For the pedal drive of a seated leg trainer; 1,600 pieces a year.

- Carries one pedal from the driven shaft, at either of two radii: 70 and 125 mm from the shaft's axis.
- Shaft: a 14.03 mm square stands 9.5 mm out of a shoulder. An M8 bolt with a 24 mm washer holds the part against that shoulder. It must have no play when the drive reverses.
- Pedal: M12 x 1.25 spindle with 8 mm of thread and a 23 mm collar that bears on the outer face. It is moved between radii by a carer.
- Load: 300 N down, 98 mm outside the outer face, in any position of the turn.
- A fixed cover lies 3 mm inside the shoulder's plane. The pedal's turning housing starts 8.5 mm outside the outer face.
- Indoors, within reach of hands and shoes.

The worst moment comes when the bar points along the load. Then 300 N × 103 mm = 31 N m bends it flatwise. At the square hole 18 mm of the 32 mm width remains: 18 × 10² / 6 = 300 mm³, so 103 MPa. S355 plate, 10 mm thick, takes that with a factor above three.

Ten millimetres also exceeds the 9.5 mm square by half a millimetre, so the bolt's washer presses on the bar and not on the shaft's end. It gives the spindle's 8 mm of thread full depth.

The outline is laser cut, 168 mm long with 3 mm corners. Left square, the edges of both faces could cut a hand or scuff a shoe as the bar turns, so they are broken by 0.3 mm all round the outline. The 14 mm square is broached afterwards, because it must sit 0.03 mm tight on the shaft to stay free of play. Both pedal places are plain M12 x 1.25 threads, so changing the radius needs no extra parts.

The part in CadQuery (millimetres):

```python
"""Leg crank."""

import cadquery as cq

CRANK_T = 10
LEG_CRANK_W = 32
LEG_CRANK_ENDS = (-20, 148)
LEG_SQUARE = 14
PEDAL_RADII = (70, 125)
SPINDLE_THREAD = 12
EDGE_BREAK = 0.3  # all round the outline, for hands and shoes


width = LEG_CRANK_W
ends = LEG_CRANK_ENDS
square = LEG_SQUARE
radii = PEDAL_RADII

bar = (
    cq.Workplane("XY")
    .center(sum(ends) / 2, 0)
    .rect(ends[1] - ends[0], width)
    .extrude(CRANK_T)
    .edges("|Z")
    .fillet(3)
    .faces("|Z")
    .edges()
    .chamfer(EDGE_BREAK)
    .faces(">Z")
    .workplane(origin=(0, 0, CRANK_T))
    .rect(square, square)
    .cutThruAll()
    .pushPoints([(r, 0) for r in radii])
    .hole(SPINDLE_THREAD)
)

result = bar
```
